- Needed: 4,000 a year, two for each water block.
- It carries a lasting, high-contrast serial mark, at least 15 x 12 mm, on the long side of a black plastic body. It also passes the clamping force of one screw into that body.
- Datum: the screw's axis, at the shelf on which the part stands; y points out of the body.
- Pocket: 19.5 mm long, centred on the axis, back wall at y -4, inner corners of radius 2.5. The body's side face is at y 6.75. Beyond y 3.5 the pocket's floor drops 2 mm below the shelf. The pocket is open above z 12.5.
- Screw: countersunk M3 x 20, cone 6.3 mm across, from above. Its tip must come to z -7.5.
- Its share of the block's proof pressure is about 70 N.
- Dry, up to 60 °C, handled in service.

A laser mark shows clearly on anodised aluminium, so the insert is milled from 6061 bar and clear anodised.

It fills the pocket with 0.15 mm of play and ends flush with the body's side. The face is 19.2 mm long. A skirt reaches 1.9 mm below the shelf, which hides the shelf's edge and makes the face 14 mm high below its chamfer.

The screw's length fixes the height: with its head flush at 12.5 mm, a 20 mm screw ends at z -7.5. The hole is 3.4 mm with a 90° countersink 6.3 across.

The foot carries the whole pull of the tightened screw, which is far more than the 70 N. At 0.5 N·m an M3 screw pulls with about 0.5 / (0.2 x 0.003) = 830 N. The foot spreads this over about 130 mm² of plastic, which makes 6.4 MPa. The body is acetal, which yields only at about 40 MPa even at 60 °C. The inner corners are rounded to 2.5 mm to match the pocket's. The top edge is chamfered 0.3 for the hand.

CAD program (FreeCAD, mm):

```python
"""Side insert. Built about its screw, with its open face toward +y. It stands on the shelf."""

import FreeCAD as App
import Part
from FreeCAD import Vector

WIDTH = 75.5
PLAY = 0.1
STEP_Z = 20.5
POCKET_L, POCKET_Y, POCKET_Z, POCKET_R, INSERT_PLAY, INSERT_EDGE = 19.5, 27, 6, 2.5, 0.15, 0.3  # seats of the side inserts
SHELF_Y, SHELF_Z = 34.5, 8  # a shelf in each seat keeps 3 mm of plastic over a seal groove in the body's underside
SCREW_HOLE = 3.4
SCREW_Y = 31
INSERT_CONE = 6.3
INSERT_H, SKIRT_H = STEP_Z - SHELF_Z, SHELF_Z - POCKET_Z - PLAY


def block(y, z, height):
    length = POCKET_L - 2 * INSERT_PLAY
    depth = WIDTH / 2 - y - INSERT_PLAY
    front = WIDTH / 2 - SCREW_Y - depth
    box = Part.makeBox(length, depth, height, Vector(-length / 2, front, z))
    corners = [
        e
        for e in box.Edges
        if all(abs(v.Y - front) < 1e-6 for v in e.Vertexes)
        and abs(e.Vertexes[0].Z - e.Vertexes[1].Z) > 1e-6
    ]
    return box.makeFillet(POCKET_R, corners)


side_insert = block(POCKET_Y, 0, INSERT_H)
top_edges = [e for e in side_insert.Edges if all(abs(v.Z - INSERT_H) < 1e-6 for v in e.Vertexes)]
side_insert = side_insert.makeChamfer(INSERT_EDGE, top_edges)
side_insert = side_insert.fuse(block(SHELF_Y, -SKIRT_H, SKIRT_H))

# 90 degree countersink, as deep as its radius
cone_r = INSERT_CONE / 2
hole = Part.makeCylinder(SCREW_HOLE / 2, INSERT_H + 2, Vector(0, 0, -1))
countersink = Part.makeCone(0, cone_r, cone_r, Vector(0, 0, INSERT_H - cone_r))
side_insert = side_insert.cut(hole).cut(countersink).removeSplitter()

result = side_insert
Part.show(result)
```
